Design the lowest shelf of a delivery robot's body. It joins the body's frame to the chassis and carries the lower goods compartment.

Datum: the robot's middle, the drive axle (-y forward), the shelf's top face.

- Chassis: M6 bolts at (±148, -85) and (±148, 27), against the underside.
- Frame posts: inner faces at x ±163.5, M4 screws from outside at y -140, -18 and 178, 11.5 mm below the top.
- Front panel: lies at y -212, M4 screws from the front at x -75, 0 and 75, also 11.5 below. Beyond x ±128 its corners curve back, with an inside radius of 39 mm.
- Compartment: rests on rubber strips, 20 × 340 mm, at x -115, 0 and 115; 100 N.
- Ledge below: screws pass down at (±90, -197).
- Camera below: M3 threads at (±31, -160).
- Room: back to y 202, and 19 mm down from the top.
- Total load 400 N, goods included; braking on a ramp can put 300 N on one chassis bolt.
- 2,000 a year, dry indoor use.

Screws arrive from the sides and the front, and the compartment wants a flat bed. A shallow pan turned upside down gives both: 2 mm steel, laser cut, with four flanges bent down, zinc plated. The flanges are 18 mm deep, inside the 19 mm of room.

The side and front flanges hold nine clinched M4 nuts, since 2 mm of steel is too thin for a good M4 thread and the inside is hard to reach once the frame stands. Two clinched M3 nuts take the camera.

The body's weight comes down the posts and leaves through the chassis bolts, only 15.5 mm further in. At 300 N in braking that is 4,650 N mm. A strip 31 mm wide would see 225 MPa on its own, just under yield; the flange beside it spreads the load further, and I'll load-test it.

In front the plate tapers from the posts to a 248 mm flange. The flanges end short of each other, so the corners stay open and need no weld.

The part in CadQuery (millimetres):

```python
"""Bottom shelf."""

import math

import cadquery as cq

WIDTH, DEPTH, CORNER = 400, 490, 72
CX = WIDTH / 2 - CORNER
FACE_Y = DEPTH / 2
WALL = 3
SIDES = (1, -1)
FASCIA_INSET = 25
FASCIA_SCREW_X = (-75, 0, 75)
SEAL_T = 3
SEAL_SQUEEZE = 1
LINER_INSET = FASCIA_INSET + WALL + SEAL_T - SEAL_SQUEEZE
FRAME_X, FRAME_FRONT_Y, FRAME_REAR_Y = 163.5, LINER_INSET + WALL - FACE_Y, 202
SHELF_T, SHELF_FLANGE, SHELF_NUT = 2, 18, 11.5
SHELF_SCREW_Y = (-140, -18, 178)
POST_Y = (-172, 0)
SILL_SCREW = (90, -197)
NECK_BOLT_X = 148
NECK_BOLT_Y = (-85, 27)
DEPTH_Y = {"up": -198, "down": -160}  # the brackets' screws, on the deck and under the bottom shelf
DEPTH_FOOT_X = 31
CLEAR = {3: 3.4, 4: 4.5, 5: 5.5, 6: 6.6}
CLINCH = {3: (4.2, 6.3, 1.5), 4: (5.4, 7.9, 2), 6: (8.7, 11, 4)}  # hole, body, height


def pair(x, y):
    return [(s * x, y) for s in SIDES]


def flange(edge, out, length, height, t):
    """A square bend with an inner radius of t, and its leg, hanging down. edge: the middle of the outside corner; out: the way its outer face looks."""
    normal = cq.Vector(*out).cross(cq.Vector(0, 0, -1))
    c = math.sqrt(0.5)
    return (
        cq.Workplane(cq.Plane(origin=edge, xDir=out, normal=normal))
        .moveTo(-2 * t, 0)
        .threePointArc((-2 * t + 2 * t * c, 2 * t - 2 * t * c), (0, 2 * t))
        .lineTo(0, height)
        .lineTo(-t, height)
        .lineTo(-t, 2 * t)
        .threePointArc((-2 * t + t * c, 2 * t - t * c), (-2 * t, t))
        .close()
        .extrude(length / 2, both=True)
    )


def neck_bolts():
    return [(s * NECK_BOLT_X, y) for s in SIDES for y in NECK_BOLT_Y]


def make_shelf():
    t, rear, nose, wing = SHELF_T, FRAME_REAR_Y - 2, CX - 2, POST_Y[0] - 4
    side = [(nose, FRAME_FRONT_Y + 2 * t), (FRAME_X - 2 * t, wing), (FRAME_X - 2 * t, rear - 2 * t)]
    shelf = (
        cq.Workplane("XY")
        .polyline(side + [(-x, y) for x, y in side[::-1]])
        .close()
        .extrude(-t)
        .union(flange((0, FRAME_FRONT_Y, 0), (0, -1, 0), 2 * nose - 4, SHELF_FLANGE, t))
        .union(flange((0, rear, 0), (0, 1, 0), 2 * FRAME_X - 14, SHELF_FLANGE, t))
    )
    for s in SIDES:
        shelf = shelf.union(
            flange((s * FRAME_X, (POST_Y[0] + rear - 7) / 2, 0), (s, 0, 0), rear - 7 - POST_Y[0], SHELF_FLANGE, t)
        )

    # clinch nut holes in the side and front flanges
    side_nuts = (
        cq.Workplane("YZ")
        .pushPoints([(y, -SHELF_NUT) for y in SHELF_SCREW_Y])
        .circle(CLINCH[4][0] / 2)
        .extrude(FRAME_X + t, both=True)
    )
    front_nuts = (
        cq.Workplane("XZ", origin=(0, FRAME_FRONT_Y, 0))
        .pushPoints([(x, -SHELF_NUT) for x in FASCIA_SCREW_X])
        .circle(CLINCH[4][0] / 2)
        .extrude(1.5 * t, both=True)
    )

    return (
        shelf.cut(side_nuts)
        .cut(front_nuts)
        .faces(">Z")
        .workplane(origin=(0, 0, 0))
        .pushPoints(neck_bolts())
        .hole(CLEAR[6])
        .pushPoints(pair(*SILL_SCREW))
        .hole(CLEAR[3])
        .pushPoints(pair(DEPTH_FOOT_X, DEPTH_Y["down"]))
        .hole(CLINCH[3][0])
    )


result = make_shelf()
```
